This link joins a robot arm's first roll joint to the bending joint after it. Start from the roll joint's seat: its output face is 21 mm up the roll axis, and the bending axis crosses that axis squarely at 129 mm. The bending joint's output face looks outward, 87 mm from the roll axis. Both outputs have twelve M4 threads on a 57 mm circle, a 40 mm hub and a 3 mm dowel hole on that circle. Both joints carry 122 mm rings that end 12 mm short of the output face. Within each ring's circle, twelve M4 screw heads stand 4 mm past it on a 102 mm circle, and the joint's fixed body, 90 mm across, ends 1 mm short of the output face.

The next link folds back beneath, its heel reaching 74 mm from the bending axis where it passes the roll axis. A 4.8 mm cable bundle must run hidden from hub to hub, with a plug coupling of 26 × 18 × 7 mm screwed down on the way. The level arm loads the bending joint with 84 N·m, peaks with 150. We need 100 a year.

The link must go round the folding one, so it becomes a swan neck: a round foot, a neck swung to one side and a flat blade. On the roll axis, the neck stays about 14 mm clear of the heel.

A curved, hollow shape at 100 a year suits sand casting in A356, with a core for the cable's way and 2.5° of draft. The seats and the floors under the screws are milled. The cored way is 30 to 46 mm wide and 10 to 13 mm high, ample for the bundle.

Each output is clamped by a 9 mm web. At 150 N·m each of the twelve screws must hold 150 / 0.0285 / 12 = 440 N by friction.

A 67 mm opening above the foot lets a driver reach its screws. The blade's screws lie in a pocket 12 mm deep, and the casting keeps its full depth all round it. A cap on two M3 screws closes the opening and a lid on three closes the pocket, so the bundle stays hidden; a sixth M3 screw holds its coupling in the pocket. Dowels are pressed in here and slip into the outputs.

The part in build123d (millimetres):

```python
"""Shoulder bracket."""

import math
from functools import cache
from types import SimpleNamespace as Sizes
from build123d import *

LARGE = Sizes(name="large", journal=20, bearing="6804", race=32, race_w=7, race_split=23.8, coil_room=5.5, shaft_bore=16.5, tube=15, tail_bearing="6702", tail_race=21, tail_w=4, brake=50, brake_l=14,
              post=3, post_pcd=63, post_l=20, post_af=5.5, board=72, pad_r=22, loop=9, track=27, encoder=40, lead=2, lead_way=8, lead_r=28, grams=(150, 25, 14, 6, 3.4))
SMALL = Sizes(name="small", journal=15, bearing="6802", race=24, race_w=5, race_split=17.9, coil_room=4.5, shaft_bore=11.5, tube=10, tail_bearing="6700", tail_race=15, tail_w=4, brake=36, brake_l=12,
              post=2.5, post_pcd=45, post_l=18, post_af=4.5, board=53, pad_r=18, loop=7.5, track=20, encoder=31, lead=1.4, lead_way=6, lead_r=20, grams=(70, 12, 9, 4, 2))
J25 = Sizes(size=25, ring=122, od=115, ft=9, pcd=102, n=12, m=4, body=90, depth=27.5, out_z=21, length=55.5, bore=29, shaft=35, out_d=76, out_pcd=57, out_n=12, out_m=4, in_d=42, in_pcd=35.5,
            motor=76, stack=26, coil=5, gap_d=51, rotor_bore=40, rim=2, motor_nm=2, brake="large", brake_nm=1.3, rear=LARGE, rated=87, peak=150, unit_nm=87, grams=(1428, 420, 200, 280, 165, 155))
J20 = Sizes(size=20, ring=102, od=95, ft=8, pcd=84, n=12, m=3, body=74, depth=25.5, out_z=19, length=51.5, bore=21, shaft=26, out_d=62, out_pcd=46, out_n=8, out_m=4, in_d=34, in_pcd=27.5,
            motor=60, stack=18, coil=4.5, gap_d=43, rotor_bore=33, rim=1.8, motor_nm=0.9, brake="medium", brake_nm=0.7, rear=LARGE, rated=52, peak=80, unit_nm=52, grams=(938, 276, 120, 122, 92, 87))
J17 = Sizes(size=17, ring=96, od=84, ft=7, pcd=74, n=12, m=3, body=64, depth=28.5, out_z=20, length=56.5, bore=19, shaft=24, out_d=54, out_pcd=40, out_n=12, out_m=3, in_d=32, in_pcd=25.5,
            motor=50, stack=14, coil=4, gap_d=35, rotor_bore=26, rim=1.6, motor_nm=0.45, brake="small", brake_nm=0.4, rear=SMALL, rated=24, peak=45, unit_nm=24, grams=(680, 200, 105, 70, 54, 52))
J14 = Sizes(size=14, ring=82, od=74, ft=7, pcd=64, n=8, m=3, body=54, depth=26, out_z=19, length=52.5, bore=14, shaft=18, out_d=45, out_pcd=34, out_n=8, out_m=3, in_d=27, in_pcd=20.5,
            motor=40, stack=14, coil=3.6, gap_d=25.5, rotor_bore=18, rim=1.5, motor_nm=0.17, brake="light", brake_nm=0.2, rear=SMALL, rated=7.8, peak=28, unit_nm=7.8, grams=(483, 142, 74, 52, 30, 34))
RUN_GAP = 0.8  # between a blue ring and the link that turns past it
PRESS = 0.02
ROTOR_FLANGE = 3.5
ROTOR_TAIL = 5
ENCODER_HUB = 7.5
SHIELD_T = 5
BRAKE_EAR = 2
DOWEL = 3
PLUG = (18, 13, 7)
PLUG_EAR = Vector(13, -10.5)
SHOULDER = Sizes(name="Shoulder", roll=J25, bend=J25, next=J20, reach=129, offset=66, length=151, crown=42, lid_from=51, lid_tail=44, web=9, duct=[(37, 20), (46, 68), (74, 103)],
                 hollow=[(44, 10), (46, 11), (46, 12), (42, 13), (34, 13), (30, 12)],
                 neck=[(19, -60, 22, 63, 122, 2, 2), (31, -48, 28, 68, 123, 2.2, 2.1), (38, -20, 31, 74, 124, 3.2, 2.4), (44, 16, 36, 82, 124, 5, 2.8),
                       (52, 48, 44, 92, 124, 7, 3.4), (61, 67, 55, 101, 124, 9, 4), (76, 77, 73, 107, 124, 10, 4.5)],
                 bulb=[(66, 60, -67, 44, 130, 2, 2), (72, 58, -74, 0, 139, 2, 2.2), (78, 57, -60, -54, 142, 2, 2.4), (86, 56, -10, -77, 142, 2, 2.3),
                       (98, 54, 50, -72, 132, 2, 2.1), (120, 52, 104, -57, 112, 2, 2)])
ELBOW = Sizes(name="Elbow", roll=J20, bend=J20, next=J17, reach=149, offset=70, length=137, crown=39, lid_from=72, lid_tail=50, web=8, duct=[(34, 16), (54, 68), (104, 105)],
              hollow=[(42, 12), (58, 14), (72, 18), (64, 18), (38, 15), (32, 12)],
              neck=[(18, -50, 20, 52, 102, 2, 2), (29, -40, 27, 57, 103, 2.2, 2.1), (38, -16, 32, 65, 104, 3.2, 2.4), (49, 16, 40, 77, 104, 5, 2.8),
                    (62, 48, 51, 90, 104, 7, 3.4), (76, 69, 67, 102, 104, 9, 4), (95, 80, 91, 108, 104, 10, 4.5)],
              bulb=[(54, 62, -57, 50, 109, 2, 2), (61, 57, -68, 4, 121, 2, 2.2), (68, 54, -57, -50, 126, 2, 2.4), (77, 52, -12, -71, 126, 2, 2.3),
                    (88, 50, 44, -69, 120, 2, 2.1), (106, 49, 92, -57, 106, 2, 2)])
WRIST = Sizes(name="Wrist", roll=J17, bend=J17, next=J14, reach=153, offset=70, length=131, crown=39, lid_from=80, lid_tail=50, web=7, duct=[(35, 14), (59, 67), (112, 105)],
              hollow=[(35, 12), (52, 15), (72, 19), (68, 20), (38, 15), (32, 12)],
              neck=[(18, -47, 20, 49, 96, 2, 2), (29, -37, 28, 54, 97, 2.2, 2.1), (39, -14, 34, 62, 98, 3.2, 2.4), (52, 16, 43, 75, 98, 5, 2.8),
                    (67, 47, 56, 89, 98, 7, 3.4), (83, 68, 74, 102, 98, 9, 4), (104, 79, 100, 108, 98, 10, 4.5)],
              bulb=[(51, 62, -53, 50, 103, 2, 2), (58, 55, -64, 4, 115, 2, 2.2), (66, 51, -54, -46, 120, 2, 2.4), (75, 48, -12, -66, 120, 2, 2.3),
                    (87, 45, 42, -64, 114, 2, 2.1), (106, 42, 92, -49, 94, 2, 2)])
LIMBS = (SHOULDER, ELBOW, WRIST)
CAST_DRAFT = 2.5
LID_NOSE = 8
METRIC = {2: (0.4, 2.4, 3.8, 1.5), 2.5: (0.45, 2.9, 4.5, 2), 3: (0.5, 3.4, 5.5, 2.5), 4: (0.7, 4.5, 7, 3), 6: (1, 6.6, 10, 5), 8: (1.25, 9, 13, 6), 10: (1.5, 11, 16, 8), 12: (1.75, 13.5, 18, 10)}


def eased(rows, count):
    """Rows at even steps, on curves through the given ones that never overshoot."""
    steps = [math.dist(a[:5], b[:5]) ** 0.7 for a, b in zip(rows, rows[1:])]
    rates = [[(v - u) / h for u, v in zip(a, b)] for a, b, h in zip(rows, rows[1:], steps)]
    slopes = [rates[0], *([2 * p * q / (p + q) if p * q > 0 else 0 for p, q in zip(a, b)] for a, b in zip(rates, rates[1:])), rates[-1]]
    out = []
    for i in range(count):
        s, k = i * sum(steps) / (count - 1), 0
        while k < len(steps) - 1 and s > steps[k]:
            s, k = s - steps[k], k + 1
        t, h = s / steps[k], steps[k]
        out.append([(1 + 2 * t) * (1 - t) ** 2 * a + t * (1 - t) ** 2 * h * p + t * t * (3 - 2 * t) * b + t * t * (t - 1) * h * q
                    for a, b, p, q in zip(rows[k], rows[k + 1], slopes[k], slopes[k + 1])])
    return out


def girth(row, draft, count=28):
    """Points round one section, a superellipse between its inner and outer edge; draft: degrees on its flanks, and on its other two sides."""
    z_in, y_in, z_out, y_out, width, full_in, full_out = row
    middle, half = Vector(0, y_in + y_out, z_in + z_out) / 2, Vector(0, y_out - y_in, z_out - z_in) / 2
    points = []
    for k in range(count):
        c, s = math.cos(2 * math.pi * k / count), math.sin(2 * math.pi * k / count)
        n = full_out if s > 0 else full_in
        c, s = (v * (abs(c) ** n + abs(s) ** n) ** (-1 / n) for v in (c, s))
        wide, deep = width / 2 - abs(s) * half.length * math.radians(draft[0]), half.length - abs(c) * width / 2 * math.radians(draft[1])
        points.append(middle + Vector(c * wide, 0, 0) + half.normalized() * s * deep)
    return points


def inset(rings, wall):
    """The sections of the room that lies one wall inside these."""
    out = []
    for i, ring in enumerate(rings):
        before, after, quarter = rings[max(i - 1, 0)], rings[min(i + 1, len(rings) - 1)], len(ring) // 4
        middle = (ring[0] + ring[2 * quarter]) / 2
        axis = (ring[0] - middle).cross(ring[quarter] - middle).normalized()
        normals = [(ring[(k + 1) % len(ring)] - ring[k - 1]).cross(after[k] - before[k]).normalized() for k in range(len(ring))]
        normals = [n * (-1 if normals[0].X > 0 else 1) for n in normals]
        rise = wall * sum(n.dot(axis) for n in normals) / len(ring)
        level = [n - axis * n.dot(axis) for n in normals]
        out.append([p + axis * rise + v.normalized() * (wall - rise * n.dot(axis)) / max(v.length, 0.3) for p, n, v in zip(ring, normals, level)])
    return out


def sculpt(rows, wall=0, count=17, draft=(0, 0)):
    """A smooth solid through rows; with a wall, the room inside it."""
    rings = [girth(row, draft) for row in (eased(rows, count) if count > len(rows) else rows)]
    sections = []
    for ring in inset(rings, wall) if wall else rings:
        way = (8 * (ring[1] - ring[-1]) - ring[2] + ring[-2]) / 12
        sections.append(Face(Wire([Edge.make_spline([*ring, ring[0]], [way, way * 0.99], parameters=list(range(len(ring) + 1)), scale=False)])))
    with BuildPart() as form:
        loft(sections)
    return form.part


@cache
def bracket_form(index, wall=0):
    """Round foot, swan neck, and a crowned blade with a round end."""
    limb = LIMBS[index]
    foot, tip, low, high = limb.roll.ring / 2, limb.bend.ring / 2 + 1, limb.offset + limb.bend.ft + 3, limb.offset + limb.crown
    rows = [(4, -foot, 4, foot, 2 * foot, 2, 2), *limb.neck]
    for angle in (-20, 0, 20, 40, 55, 68, 78, 85):
        s, c = math.sin(math.radians(angle)), math.cos(math.radians(max(angle, 0)))
        z, middle, half = limb.reach + tip * s, (low + high) / 2, (high - low) / 2
        rows.append((z, middle - half * (1 - s ** 10) ** 0.1, z, middle + half * (1 - abs(s) ** 4.5) ** (1 / 4.5), 2 * tip * c, 4 + 6 * c * c, 2.8 + 1.7 * c * c))
    return sculpt(rows[4:-2] if wall else rows, wall, 19 if wall else 31, (0, CAST_DRAFT))


UP, DOWN = (Align.CENTER, Align.CENTER, Align.MIN), (Align.CENTER, Align.CENTER, Align.MAX)


def polar(radius, angle, z=0):
    return Vector(radius * math.cos(math.radians(angle)), radius * math.sin(math.radians(angle)), z)


def circle_of(pcd, count, z=0, start=0):
    return [polar(pcd / 2, start + 360 * k / count, z) for k in range(count)]


def chamfered(*points):
    """A turned outline from corners (diameter, z) or (diameter, z, chamfer), as (radius, z)."""
    outline, plain = [], [Vector(p[0] / 2, p[1]) for p in points]
    for k, (point, at) in enumerate(zip(points, plain)):
        outline += [at + (plain[i % len(plain)] - at).normalized() * point[2] for i in (k - 1, k + 1)] if len(point) > 2 else [at]
    return [(round(p.X, 4), round(p.Y, 4)) for p in outline]


def section(outline):
    with BuildSketch(Plane.XZ) as half:
        Polygon(*outline, align=None)
    return half.sketch


def clear(m):
    return METRIC[m][1]


def bored(diameter, depth):
    Cylinder(diameter / 2, depth, align=DOWN, mode=Mode.SUBTRACT)


def stations(j):
    """Where things lie along a drive, and its derived diameters."""
    input_end = j.out_z + 1 - j.length
    rotor_top = input_end - ROTOR_FLANGE - 3
    rotor_end = rotor_top - j.stack - 2.5
    shield = rotor_end - j.rear.coil_room
    brake = shield - SHIELD_T
    encoder = brake - j.rear.brake_l - 0.5
    return Sizes(input_end=input_end, stack=rotor_top - 0.5, rotor_top=rotor_top, rotor_end=rotor_end, bearing=rotor_end - 1 - j.rear.race_w, shield=shield, brake=brake,
                 encoder=encoder, tail=encoder + ENCODER_HUB - ROTOR_TAIL, board=brake - BRAKE_EAR - j.rear.post_l, tie_pcd=(j.motor + j.body) / 2, hub=j.shaft + 5,
                 lead_r=min(j.rear.lead_r, j.motor / 2 - j.rim - 0.5), dowel=polar(j.out_pcd / 2, 0),
                 head_room=math.ceil(j.pcd + METRIC[j.m][2] + 2), head_z=j.ft + j.m + 1, throat=math.ceil(j.out_pcd + METRIC[j.out_m][2] + 3))


def output_bolts(j, z):
    """Set half a pitch round, so that the harness passes between two heads."""
    return circle_of(j.out_pcd, j.out_n, z, 180 / j.out_n)


def bend_seat(limb):
    """The bending joint's seat, from where its axis crosses the roll axis; z points outward."""
    return Pos(0, limb.offset, 0) * Rot(-90, 0, 0)


def blade_seat(limb):
    return Pos(0, 0, limb.reach) * bend_seat(limb)


def lid_screws(limb):
    """One beyond the output's screws, and one on each side of the harness."""
    return [polar(stations(limb.bend).throat / 2 + 3.5, angle, limb.bend.out_z + limb.web) for angle in (270, 48, 132)]


def blade_coupling(limb):
    return blade_seat(limb) * Pos(0, stations(limb.bend).throat / 2 + PLUG[1], limb.bend.out_z + limb.web)


def cap_screws(limb):
    return circle_of(stations(limb.roll).throat + 8, 2, limb.roll.out_z + limb.web)


def throat_outline(limb, play=0):
    with BuildSketch(Plane.XY.offset(limb.roll.out_z + limb.web)) as throat:
        Circle(stations(limb.roll).throat / 2 - play)
        SlotCenterToCenter(2 * cap_screws(limb)[0].X, 11 - 2 * play)
    return throat.sketch


def output_seat(j, web):
    """What is cut from a link where it sits on a reducer: room for the flange screws and the bearing, the pilot bore, screw and dowel holes."""
    s = stations(j)
    with BuildPart() as seat:
        revolve(section(chamfered((0, 0), (j.ring + 3, 0), (j.ring + 3, j.ft + RUN_GAP), (s.head_room, j.ft + RUN_GAP), (s.head_room, s.head_z), (j.body + 2, s.head_z),
                                  (j.body + 2, j.out_z), (s.hub, j.out_z, 0.4), (s.hub, j.out_z + web + 1), (0, j.out_z + web + 1))), Axis.Z)
        with Locations((0, 0, j.out_z)):
            with Locations(*output_bolts(j, 0)):
                Cylinder(clear(j.out_m) / 2, web + 1, align=UP)
            with Locations(s.dowel):
                Cylinder((DOWEL - PRESS) / 2, web + 1, align=UP)
    return seat.part


@cache
def bracket_blank(index):
    limb = LIMBS[index]
    with BuildPart() as blank:
        add(bracket_form(index))
        with Locations(blade_seat(limb) * Pos(0, 0, limb.bend.ft + RUN_GAP)):
            Cylinder(limb.bend.ring / 2 - 0.5, 10, align=UP)
    return blank.part


def duct_line(limb):
    return Edge.make_three_point_arc(*[(0, y, z) for z, y in limb.duct])


def duct(limb, stock=0):
    """The cored room in the neck, which is the cable's way."""
    arc = duct_line(limb)
    with BuildPart() as way:
        for k, (width, height) in enumerate(limb.hollow):
            along = k / (len(limb.hollow) - 1)
            with BuildSketch(Plane(arc @ along, x_dir=(1, 0, 0), z_dir=arc % along)):
                SlotOverall(width - 2 * stock, height - 2 * stock)
        loft()
    return way.part


def lid_outline(limb, play=0):
    """The pocket for the output's screws and the harness; all round it the casting keeps the blade's full depth."""
    wide, narrow = stations(limb.bend).throat / 2 + 2.5 - play, limb.lid_tail / 2 - play
    tail = Vector(0, limb.reach - limb.lid_from - limb.lid_tail / 2)
    taper = math.degrees(math.asin((wide - narrow) / tail.Y))
    with BuildSketch(Plane(blade_seat(limb)).offset(limb.bend.out_z + limb.web)) as outline:
        with BuildLine():
            ThreePointArc((-wide, -LID_NOSE), (0, -LID_NOSE - wide), (wide, -LID_NOSE))
            ThreePointArc(tail + polar(narrow, taper), tail + (0, narrow), tail + polar(narrow, 180 - taper))
            for side, angle in ((1, taper), (-1, 180 - taper)):
                Line((side * wide, -LID_NOSE), (side * wide, 0))
                RadiusArc((side * wide, 0), polar(wide, angle), -side * wide)
                Line(polar(wide, angle), tail + polar(narrow, angle))
        make_face()
    return outline.sketch


def lid_room(limb, play=0):
    with BuildPart() as room:
        extrude(lid_outline(limb, play), amount=limb.crown, dir=(0, 1, 0))
    return room.part


@cache
def make_bracket(index):
    limb = LIMBS[index]
    with BuildPart() as bracket:
        add(bracket_blank(index))
        add(lid_room(limb), mode=Mode.SUBTRACT)
        extrude(throat_outline(limb), amount=50, mode=Mode.SUBTRACT)
        add(duct(limb), mode=Mode.SUBTRACT)
        add(output_seat(limb.roll, limb.web), mode=Mode.SUBTRACT)
        add(blade_seat(limb) * output_seat(limb.bend, limb.web), mode=Mode.SUBTRACT)
        with Locations(*cap_screws(limb), *[blade_seat(limb) * Pos(p) for p in lid_screws(limb)], blade_coupling(limb) * Pos(PLUG_EAR)):
            bored(3, limb.web + 1)
    return bracket.part


result = make_bracket(0)
```
